A stone-carving robot and its table share a welded steel platform, which stands on feet that are anchored to a concrete floor. Design the foot.

- A hollow beam, 200 mm wide with 6 mm walls, runs across the middle of the foot and is welded to it.
- Bonded M20 anchors, with 37 mm washers, are drilled and set on site from above, beside the beam. Only the side away from the platform is free for them.
- Cables and wash water pass under the beam: keep it at least 30 mm off the floor.
- An emergency stop tips the platform with 45 kN m across feet 2.2 m apart. Allow 20 kN of lift or 30 kN of pressure on one foot.
- Wet floor with stone slurry.
- 2,400 a year.

The foot has to spread 30 kN over concrete, hold 20 kN down and lift the beam. A plain disc does all three, so I flame cut it from S235 plate, which welds well, and drill two holes.

It is 40 mm thick, which gives the gap for cables and water without any packing. Strength is no issue. The anchors stand 28 mm outside the beam's face, where the disc is 299 mm wide: 20,000 × 28 / (299 × 40² / 6) = 7 MPa.

The diameter of 360 mm follows from the anchors. Their 26 mm holes lie 128 mm from the beam's middle and 160 mm apart. A 37 mm washer then clears the beam by 9 mm, which leaves room for the weld, and stays 10 mm inside the rim. Both holes are on one side, so the same foot, turned round, serves either edge of the platform.

The floor is drilled through these holes, and the usual 22 mm clearance for M20 is too small for that. A bonded M20 anchor needs a hole of 22 to 25 mm in the concrete, depending on its make, and even a 22 mm masonry bit measures up to about 22.5 mm across its tip. Holes of 26 mm let all these bits through, and the 37 mm washer still overlaps them by 5.5 mm all round.

The part in FreeCAD (millimetres):

```python
"""Platform foot."""

import FreeCAD as App
import Part
from FreeCAD import Vector

FOOT_D = 360
FOOT_T = 40
FLOOR_ANCHORS = [(-80, -128), (80, -128)]  # outside the beam; M20 anchors, set on site, take the 45 kN m of an emergency stop; the floor is drilled through these holes, with a bit of up to 25
FLOOR_ANCHOR_D = 26

foot = Part.makeCylinder(FOOT_D / 2, FOOT_T)
holes = [Part.makeCylinder(FLOOR_ANCHOR_D / 2, FOOT_T + 2, Vector(x, y, -1)) for x, y in FLOOR_ANCHORS]

result = foot.cut(holes)
Part.show(result)
```
